Dust and wiping water must not get past the edge of a robot's touchscreen. Design the seal between screen and bezel.

Take the screen's centre and its glass face as datum.

- Glass: 218 × 146 mm, showing through a bezel opening of 219 × 147.
- Screen frame: stands out 6 mm all round the glass; its front is 4 mm behind the glass face.
- Bezel: its rear face is 3 mm behind the glass face.
- Bezel bosses, 8 mm across, at x = ±85, y = ±87.

Four screws at those bosses draw the screen towards the bezel. The seal must not press hard on the panel, and it has to stay put while the screen is laid in. It sees indoor temperatures. One per robot, 200 a year.

The gap to fill is 1 mm between two flat faces, held by only four screws. A soft closed-cell foam seals that with little force on the panel; an open-cell one, closed so little, would soak up the wiping water and let it through. I choose 1.5 mm foam, which closes by a third, with an adhesive side that holds it on the bezel during assembly.

It is cut as one closed frame, so no joint can leak. The outside is 230 × 158 mm, the same as the screen's frame, and stays 4 mm clear of the bosses. The opening is 220 × 148 mm, half a millimetre back from the bezel's edge on each side, so the foam doesn't show round the glass.

That leaves a band 5 mm wide. The corners are rounded, 3 mm outside and 4 mm inside, so the narrow band doesn't tear when it is peeled off its backing.

The model, in CadQuery:

```python
"""Screen gasket, drawn before it is squeezed.

The origin is at the screen's centre, on the bezel's rear face, 3 mm behind the glass face; z points forward.
"""

import cadquery as cq

SCREEN_W = 218
SCREEN_H = 146
SCREEN_FRAME = 6
GASKET_T = 1.5


def rounded(w, l, r):
    return cq.Workplane("XY").rect(w, l).extrude(-GASKET_T).edges("|Z").fillet(r)


gasket = rounded(SCREEN_W + 2 * SCREEN_FRAME, SCREEN_H + 2 * SCREEN_FRAME, 3).cut(
    rounded(SCREEN_W + 2, SCREEN_H + 2, 4)
)

result = gasket
```
